Four of these hold down the turning collar of a lamp's barn door. They give it enough drag to stay where it is set. Datum: the fixing screw's axis, 96 mm from the beam axis, and the top of the standoff under the screw.

- Standoff: 4.2 mm across, M3 thread.
- Collar's foot: its top is 1.5 mm below the datum. It reaches out to 93 mm from the beam axis, and the collar's wall starts at 88 mm.
- Glide: a nylon washer round the standoff, 1 mm thick between the base ring and the foot. Its sleeve, 5.4 mm across, ends 0.5 mm below the datum.
- The foot must never be clamped, yet must not lift by 2 mm.
- Base ring: a straight edge 35 mm long, 6 mm outward of the screw, from 3.5 to 5 mm below the datum. Nothing may pass its back face, which seats on the lamp.
- Press on the foot with about 7 N; it slides underneath, and its paint must last.
- The clip must not twist round its screw.
- Outdoors. 8,000 a year.

Pressing and limiting lift are split between different areas. The pad sits on the standoff and laps the foot by 3 mm, 1.5 mm above it, so it stops lifting without clamping. Two arms, 24 mm long and 3 mm wide, reach down and press. They sweep inward by 6 mm to follow the round foot, and stay about 1 mm from the wall.

The arms are formed 6° further than they sit. That long travel makes the force insensitive to paint thickness. At 3.5 N each, the stress at the root is 3.5 × 24 / (3 × 0.6² / 6) = 470 MPa, which suits 0.6 mm 301 spring strip. The ends turn up by 30°, so that no cut edge scrapes the paint.

A 24 mm wide tab bends down over the ring's edge with 0.15 mm of play and stops the clip from twisting. It ends 0.5 mm short of the seat. The clips are blanked, formed on a multi-slide with 2.5 mm bend radii, tumbled and blackened.

CAD program (CadQuery, mm):

```python
"""Swivel clip. A leaf spring with two arms, x outward. Its pad laps the collar's foot and stops it from lifting; its tab keys it.

Drawn as it sits, with the arms 3.6 degrees down and on the foot. They are formed 6 degrees further, to 9.6; formed as drawn, they
would not press.
"""

from math import asin, degrees
import cadquery as cq

COLLAR_T = 1
RING_FLATS = 204  # across the four flats that key the clips
RING_T = 1.5
CLIP_PCD, CLIP_W = 192, 12
STANDOFF_L = 5
GLIDE_T = 1
CLIP_T, CLIP_CORNER_R, CLIP_BEND_R, CLIP_HOLE = 0.6, 0.5, 2.5, 3.2
CLIP_INNER = 6  # from the screw to the pad's inner edge
KEY_ROOT, KEY_W, KEY_L, KEY_PLAY = 2, 24, 2, 0.15  # a tab against the ring's flat keeps the clip square within 1.5 degrees
ARM_ROOT, ARM_L, ARM_W, ARM_SWEEP = 7.5, 24, 3, 6  # the two arms follow the foot
SHOE_ANGLE, SHOE_L = 30, 2  # their ends are turned up, so that no cut edge rubs
CLIP_SEAT = STANDOFF_L - RING_T
ARM_ANGLE = degrees(asin((CLIP_SEAT - GLIDE_T - COLLAR_T) / ARM_L))
KEY_BEND = (RING_FLATS - CLIP_PCD) / 2 + KEY_PLAY - CLIP_BEND_R

arm_edge = ARM_W - CLIP_INNER
shoe_r = CLIP_T + CLIP_BEND_R
slope = (
    cq.Location((0, ARM_ROOT, -CLIP_BEND_R))
    * cq.Location((0, 0, 0), (1, 0, 0), -ARM_ANGLE)
    * cq.Location((-CLIP_INNER, 0, CLIP_BEND_R))
)
arm_end = slope * cq.Location((-ARM_SWEEP, ARM_L, 0), (1, 0, 0), 90)
shoe_root = (
    arm_end
    * cq.Location((0, shoe_r, 0), (1, 0, 0), SHOE_ANGLE)
    * cq.Location((0, -shoe_r, 0))
)

pad = (
    cq.Workplane("XY")
    .polyline([
        (-CLIP_INNER, 0), (KEY_BEND, 0), (KEY_BEND, KEY_W / 2), (KEY_ROOT, KEY_W / 2), (KEY_ROOT, CLIP_W / 2),
        (arm_edge, CLIP_W / 2), (arm_edge, ARM_ROOT), (-CLIP_INNER, ARM_ROOT),
    ])
    .close()
    .extrude(CLIP_T)
    .edges("|Z")
    .filter(lambda e: arm_edge - 0.1 < e.Center().x < KEY_ROOT + 0.1 and abs(e.Center().y - ARM_ROOT) > 0.1)
    .fillet(CLIP_CORNER_R)
)

key_bend = (
    cq.Workplane("YZ", origin=(KEY_BEND, 0, 0))
    .rect(KEY_W / 2, CLIP_T, centered=False)
    .revolve(90, (0, -CLIP_BEND_R), (1, -CLIP_BEND_R))
)
key = (
    cq.Workplane("XY", origin=(KEY_BEND + CLIP_BEND_R, 0, -CLIP_BEND_R))
    .rect(CLIP_T, KEY_W / 2, centered=False)
    .extrude(-KEY_L)
)

arm_bend = (
    cq.Workplane("XZ", origin=(-CLIP_INNER, ARM_ROOT, 0))
    .rect(ARM_W, CLIP_T, centered=False)
    .revolve(ARM_ANGLE, (0, -CLIP_BEND_R), (-1, -CLIP_BEND_R))
)
arm = (
    cq.Workplane(cq.Plane(slope))
    .polyline([(0, 0), (ARM_W, 0), (ARM_W - ARM_SWEEP, ARM_L), (-ARM_SWEEP, ARM_L)])
    .close()
    .extrude(CLIP_T)
)

shoe_bend = (
    cq.Workplane(cq.Plane(arm_end))
    .rect(ARM_W, CLIP_T, centered=False)
    .revolve(SHOE_ANGLE, (0, shoe_r), (1, shoe_r))
)
shoe = (
    cq.Workplane(cq.Plane(shoe_root))
    .rect(ARM_W, CLIP_T, centered=False)
    .extrude(-SHOE_L)
)

clip = (
    pad.union(key_bend).union(key)
    .union(arm_bend).union(arm)
    .union(shoe_bend).union(shoe)
    .mirror("XZ", union=True)
    .cut(cq.Workplane("XY").circle(CLIP_HOLE / 2).extrude(CLIP_T))
)

result = clip
```
